Cover for the left flank of an indoor delivery robot, over the bay with battery and wheel drives. The bay gives off heat, and the fans above draw part of their air through this cover: please give them at least 3000 mm² of opening, through which no finger can pass.

Datum is the middle of the cover's space, which is flat, 550 mm long and 100 mm high. End covers, a bumper that slides below and a dark band above adjoin it and need a fine seam. Three brackets, 20 mm wide and reaching from the lower edge to 20 mm above the middle, are bonded to the inside at -199, 0 and +199 mm along the length; they carry the cover. Their faces lie 5 mm behind the robot's skin and carry foam tape 2 mm thick, which makes the bond. For service the brackets are unscrewed from below and the cover is drawn off sideways; the seam is too fine to grip, so please give a small hook a hold near the rear edge.

It gets wiped wet and knocked by trolleys. We build 100 robots a year with one such cover each, and there is no tooling budget for it.

A flat space without any depth asks for a flat sheet, and a CNC router with a 3 mm cutter cuts outline and openings in one go without a mould. I use 3 mm ABS, which takes knocks and bonds to the brackets' tape. It must not go on a laser, which melts its edges and drives hydrogen cyanide out of it. At 549.4 x 99.4 mm it leaves the fine seam to its neighbours.

The air passes through ten slots, each 90 long and 4 mm wide: too narrow for a finger, and about 3570 mm² together. They stand in two groups of five, centred 100 mm either side of the middle. Each group spans 55 to 145 mm, so it clears the brackets at 0 and 199 mm and leaves their bonding strips whole.

The slots lie lengthwise at 10 mm pitch. The 6 mm bars between them keep the sheet stiff, and the ends are round, so that a knock doesn't start a crack. Two 4 mm holes near the rear edge take the hook that draws the cover off. Only 1.7 mm of sheet is left between them and the edge, so the hook's toe must point forward.

The part in CadQuery (millimetres):

```python
"""Left panel."""

import cadquery as cq

WALL, SEAM = 3, 0.6  # covers, and the gap between two of them
SIDE_Y = 275  # seam between side panels and end covers
PANEL_Z = 131
BAND_Z = 231
PRY_Y, PRY_Z, PRY_D = 271, (142, 223), 4  # two small holes at the rear seam of each side panel


panel = (
    cq.Workplane("XY")
    .rect(2 * SIDE_Y - SEAM, BAND_Z - SEAM - PANEL_Z)
    .rarray(200, 10, 2, 5)  # cooling air
    .slot2D(90, 4)
    .pushPoints([(PRY_Y, z - (PANEL_Z + BAND_Z - SEAM) / 2) for z in PRY_Z])
    .circle(PRY_D / 2)
    .extrude(WALL)
)

result = panel
```
